- Terminal bar for the neutral wires of branch circuits. Three in a panel share 42 circuits, so each takes 14 wires.
- Wires: 14 to 4 AWG, copper, up to 5.9 mm over the strands. They cross the bar at right angles and are clamped from the front. Most carry up to 20 A.
- Datum: the middle of the bar's seat on a tinned copper plate.
- Fixing: two M5 screws at 10 mm either side of the datum, with 10 mm washers under their heads.
- The next bar's seat is 13 mm higher, and its wires pass over this one.
- Earthed flanges stand 84.8 mm to the left and right; 12.7 mm of air is required.
- Volume: 9,000 bars a year, for dry indoor panels.

Fourteen ways must fit between the earthed flanges, which allow 2 × (84.8 − 12.7) = 144 mm. At 8 mm pitch, seven ways on each side of the fixing screws make a bar 142 mm long.

Each way is a 6.8 mm cross hole, which takes the 5.9 mm strands of 4 AWG and leaves 1.2 mm between neighbours. The first way stands 18 mm from the middle, so its M5 clamping screw clears the fixing screw's washer by 0.5 mm.

The bar is 10 mm wide and 15 mm high. Above the holes this leaves 6.1 mm of thread, more than one diameter. A taller bar would block the next one's wires, whose holes start 13 + 2.1 = 15.1 mm above this seat.

With seven 20 A wires on one side, up to 140 A crosses the 51 mm² left at the innermost way: 2.7 A/mm².

The section is a plain rectangle, so the bar is sawn from stock, drilled and tapped. Tinned aluminium accepts copper wire and joins the copper plate safely.

The part in build123d (millimetres):

```python
"""Neutral bar."""

from build123d import *

LEFT, RIGHT = SIDES = (-1, 1)
M5 = 5
M5_HOLE = 5.5
NEUTRAL_WAYS, GROUND_WAYS = 14, 22
STRIP_W, STRIP_H = 10, 15
STRIP_PITCH, STRIP_FIXING = 8, 10
STRIP_FIRST = {NEUTRAL_WAYS: 18, GROUND_WAYS: 19}  # from a bar's middle to its first way
STRIP_BORE = 6.8
STRIP_BORE_Z = 5.5
NEUTRAL_BAR_L = 2 * STRIP_FIRST[NEUTRAL_WAYS] + (NEUTRAL_WAYS - 2) * STRIP_PITCH + STRIP_W
ABOVE = (Align.CENTER, Align.CENTER, Align.MIN)


def strip_ways(ways):
    return [side * (STRIP_FIRST[ways] + STRIP_PITCH * k) for side in SIDES for k in range(ways // 2)]


ways = NEUTRAL_WAYS
length = NEUTRAL_BAR_L

places = strip_ways(ways)
with BuildPart() as bar:
    Box(length, STRIP_W, STRIP_H, align=ABOVE)
    with BuildSketch(Plane.XZ), Locations(*[(x, STRIP_BORE_Z) for x in places]):
        Circle(STRIP_BORE / 2)
    extrude(amount=STRIP_W, both=True, mode=Mode.SUBTRACT)
    with Locations(*[(x, 0, STRIP_H) for x in places]):
        Hole(M5 / 2, STRIP_H - STRIP_BORE_Z)
    with GridLocations(2 * STRIP_FIXING, 0, 2, 1):
        Hole(M5_HOLE / 2)

result = bar.part
```
